We need the piece that joins an air gripper to the robot's wrist, 500 a year. Take the centre of the robot's face as datum, with z toward the gripper.

The robot side is a flat 63 mm face with four M6 threads on a 50 mm circle, on the x and y axes. On the other side sits a 34 mm square cylinder, whose port rib reaches y = -19. Its rear face has M5 threads, 10 mm deep, at (12, -12) and (-12, 12). Later cylinders may have their two holes on squares from 24 to 28 mm on this diagonal, or from 20 to 28 mm on the other.

Nothing may stand proud of the robot's face, and the M6 heads should lie flush on the cylinder side. The whole gripper is kept short, so thickness counts. Load: about 2 N m of bending from the gripper and its part. Dry indoor use.

The two sets of screws go in from opposite faces, so each set needs its own sinks. I turn a 63 mm disc from 6061 bar and mill the rest.

At 5.5 mm thick, the disc takes M6 button heads in 11 mm sinks 3.3 mm deep, with 2.2 mm left under them. From the robot's side, M5 button heads sit in slots sunk 3 mm, with 2.5 mm left under them. An M5 × 10 screw then has 7.5 mm in the cylinder's thread. The 2 N m over 17 mm is about 60 N on each of the two screws, which is little for M5.

Slots 5.5 mm wide replace round holes, so other cylinders fit. One diagonal spans hole squares from 24 to 28 mm, the other from 20 to 28 mm. The present cylinder's screws sit at the inner ends of the first pair. The M6 sinks leave only 1 mm of wall at the rim, which is enough because the heads bear on the floor.

The part in CadQuery (millimetres):

```python
"""Flange."""

from math import sqrt
import cadquery as cq

EDGE = 0.3  # edge break and lead-in
CLEAR = {3: 3.2, 4: 4.5, 5: 5.5, 6: 6.6}
FLANGE_D, FLANGE_T, FLANGE_HOLE = 63, 5.5, 8
BOLT_CIRCLE, BOLT_SINK_D, BOLT_SINK = 50, 11, 3.3  # button heads ISO 7380 M6 lie flush
SLOT_SINK_W, SLOT_SINK = 10, 3
SLOT_SQUARES = {-45: (24, 28), 45: (20, 28)}  # diagonal: the cylinders' hole squares that its slots span


def flange_slots(width, depth):
    """The slots of that width, cut to that depth from the base."""
    slots = cq.Workplane("XY")
    for angle, squares in SLOT_SQUARES.items():
        inner, outer = (side / sqrt(2) for side in squares)
        slots = slots.union(
            cq.Workplane("XY")
            .polarArray((inner + outer) / 2, angle, 360, 2)
            .slot2D(outer - inner + width, width)
            .extrude(depth)
        )
    return slots


flange = (
    cq.Workplane("XY")
    .circle(FLANGE_D / 2)
    .circle(FLANGE_HOLE / 2)
    .extrude(FLANGE_T)
    .edges("%CIRCLE")
    .chamfer(EDGE)
    .faces(">Z")
    .workplane()
    .polarArray(BOLT_CIRCLE / 2, 0, 360, 4)
    .cboreHole(CLEAR[6], BOLT_SINK_D, BOLT_SINK)
    .faces("<Z")
    .edges(cq.selectors.RadiusNthSelector(0))
    .chamfer(EDGE)
)
for width, depth in ((CLEAR[5], FLANGE_T), (SLOT_SINK_W, SLOT_SINK)):
    flange = flange.cut(flange_slots(width, depth))

result = flange
```
